A servo motor reads its shaft angle from a small magnet that turns in front of a sensor chip. This part holds the magnet on the shaft. Distances are from the shaft's last shoulder, rearwards.

- Shaft end: steel, 7.98 mm across, 6 mm long. The shoulder's flat face reaches out to 9 mm across.
- Magnet: disc 6 x 1.5 mm, magnetised across its diameter; its outer face at 8.5 mm, on the shaft's axis. The sensor board's face is at 11.5 mm.
- Surroundings: a fixed 17 mm bore reaches to 2.5 mm; beyond it a fixed half-round fence has an inner radius of 8.7 mm. The other half is open to a tool from the side.
- Up to 4,500 rpm, both ways, without slipping; removable.
- The chip needs a field of 30 to 70 mT from the magnet; this part must take none of it.
- 30,000 a year.

Steel round the magnet would short part of its field, so the hub is brass. It is a small round part with two concentric bores, which makes it a bar-turning job, with one cross hole drilled and tapped afterwards.

The outside is 14 mm: 1.5 mm clear of the fixed bore and 1.7 mm clear of the fence. An 8 mm bore fits the shaft end, and the hub's front face stops on the shoulder, which sets the magnet's distance without a gauge.

The magnet lies flush in a pocket of 6.05 mm, 1.5 deep. That leaves it 0.05 mm of play, so it is glued in; loose, it could turn and falsify the angle. Between pocket and shaft is a 0.8 mm web with a 4 mm hole, so air can escape as the hub goes on, and the magnet still has a ledge about 1 mm wide to sit on. The steel shaft end, 1 mm behind the magnet, does draw off some field. Reckoned as an endless steel face, it takes about 12 of the 56 mT that an N35 magnet gives 2.2 mm in front of it, about where a chip 1 mm thick senses. The 44 mT left are enough.

An M3 set screw at 4.2 mm holds the hub. There its hole just clears the end of the fixed bore, so a key reaches it from the open side.

CAD program (CadQuery, mm):

```python
"""Sensor hub. z runs rearwards along the shaft, whose last shoulder is at z = 74.5."""

import cadquery as cq

LEAD_IN = 0.5
REAR_BEARING, REAR_BEARING_Z = (10, 15.1, 15.7, 26, 8), 65  # 6000
STUB_D = 8
STUB_Z1 = 80.5
WAVE_H = 1.5
SEAT_Z = REAR_BEARING_Z + REAR_BEARING[4] + WAVE_H
SENSOR_HUB_D = 14
SENSOR_HUB_Z1 = 83
SET_SCREW_Z = 78.7
SENSOR_MAGNET = (6, 1.5)
VENT_D = 4


def half_section(corners):
    """A solid from (radius, z) corners, revolved about z."""
    return cq.Workplane("XZ").polyline(corners).close().revolve(360, (0, 0), (0, 1))


r, bore, pocket, floor = SENSOR_HUB_D / 2, STUB_D / 2, SENSOR_MAGNET[0] / 2 + 0.025, SENSOR_HUB_Z1 - SENSOR_MAGNET[1]
hub = half_section([
    (bore + 0.3, SEAT_Z), (r - LEAD_IN, SEAT_Z), (r, SEAT_Z + LEAD_IN), (r, SENSOR_HUB_Z1),
    (pocket + 0.3, SENSOR_HUB_Z1), (pocket, SENSOR_HUB_Z1 - 0.3), (pocket, floor),
    (VENT_D / 2, floor), (VENT_D / 2, STUB_Z1 + 0.2), (bore, STUB_Z1 + 0.2), (bore, SEAT_Z + 0.3),
])
set_screw_hole = cq.Workplane("YZ").center(0, SET_SCREW_Z).circle(3 / 2).extrude(r)

result = hub.cut(set_screw_hole)
```
